A trailer jack swings on a fixed plate and is locked by a pin that the user pulls with one hand. Heights are from the plate's outer face, along the pin's axis.

- The plate is 4 mm thick with 10.6 mm catch holes; the tongue lies 16 mm below its outer face.
- The jack's floor (0 to 5 mm) and a tab (49 to 54 mm) guide the pin in 10 mm holes.
- A spring between tab and pin pushes down with 21 N, rising to 38 N. It acts on a washer held by a 3 x 18 mm cross pin, which rests on the floor when locked.
- The pull is 10 mm. The pin must then be out of the plate but still in the floor.
- The jack's tube passes 13.6 mm to one side of the axis.
- Side load at the plate's face: 4.2 kN.
- Gloved fingers, outdoor use; 100,000 a year.

The 10 mm guide holes set the diameter. A 9.5 mm S355 rod slides freely in them and has 71 mm² of section, so 4.2 kN gives only 59 MPa in shear.

The tip stands 8 mm below the plate's face when locked. After the 10 mm pull it is 2 mm clear of the plate with 3 mm left in the floor. A 1 mm chamfer helps it find the next hole. The 3 mm cross hole is 14.5 mm from the tip, which puts the cross pin on the floor.

The handle is the same rod, bent cold on a 12 mm centreline radius. It leans back, loops over and ends in a straight grip, with 30 mm between grip and tab for a gloved finger. The lean puts part of the loop behind the axis, so the grip overhangs less. All bends lie in one plane parallel to the tube, leaving about 9 mm beside it. The first bend starts just above the tab. The rod is zinc plated.

The model, in OpenSCAD:

```openscad
/*
Lock pin, with its tip at the origin and z toward the grip.

When locked, the tip is 8 mm below the plate's outer face.
PLATE_TOP, FLOOR_TOP and LOCK_TIP_Z count from the tongue, 16 mm below that face.
*/

$fn = 96;

LEAD_IN = 1;
SHEET = 4;
PLATE_RISE = 12;
PLATE_TOP = SHEET + PLATE_RISE;
BRACKET_T = 5;
FLOOR_TOP = PLATE_TOP + BRACKET_T;
LOCK_D = 9.5;
LOCK_R = 12;
LOCK_LEAN = 44;
LOCK_TIP_Z = 8;
LOCK_KNEE = 68;
LOCK_H = 97;
LOCK_GRIP = 30;
COTTER_D = 3;
COTTER_AT = FLOOR_TOP + COTTER_D / 2 - LOCK_TIP_Z;

eps = 0.01;

back = (LOCK_H - LOCK_KNEE) * tan(LOCK_LEAN);

// Distance from each corner of the centreline to the ends of its bend
knee = LOCK_R * tan(LOCK_LEAN / 2);
elbow = LOCK_R * tan((90 + LOCK_LEAN) / 2);

// Straight rod along z, chamfered at its lower end
module rod_end(h) {
    r = LOCK_D / 2;
    rotate_extrude()
        polygon([[0, 0], [r - LEAD_IN, 0], [r, LEAD_IN], [r, h], [0, h]]);
}

// Bend in the XZ plane about the origin, from +x toward +z
module bend(angle) {
    rotate([90, 0, 0])
        rotate_extrude(angle = angle)
            translate([LOCK_R, 0])
                circle(d = LOCK_D);
}

module pin() {
    rod_end(LOCK_KNEE - knee + eps);

    translate([-LOCK_R, 0, LOCK_KNEE - knee])
        bend(LOCK_LEAN);

    translate([0, 0, LOCK_KNEE])
        rotate([0, -LOCK_LEAN, 0])
            translate([0, 0, knee - eps])
                cylinder(
                    d = LOCK_D,
                    h = (LOCK_H - LOCK_KNEE) / cos(LOCK_LEAN) - knee - elbow + 2 * eps
                );

    translate([-back + elbow, 0, LOCK_H - LOCK_R])
        rotate([0, -90, 0])
            bend(90 + LOCK_LEAN);

    translate([LOCK_GRIP, 0, LOCK_H])
        rotate([0, -90, 0])
            rod_end(LOCK_GRIP + back - elbow + eps);
}

module cotter_hole() {
    translate([0, 0, COTTER_AT])
        rotate([90, 0, 0])
            cylinder(d = COTTER_D, h = 2 * LOCK_D, center = true);
}

difference() {
    pin();
    cotter_hole();
}
```
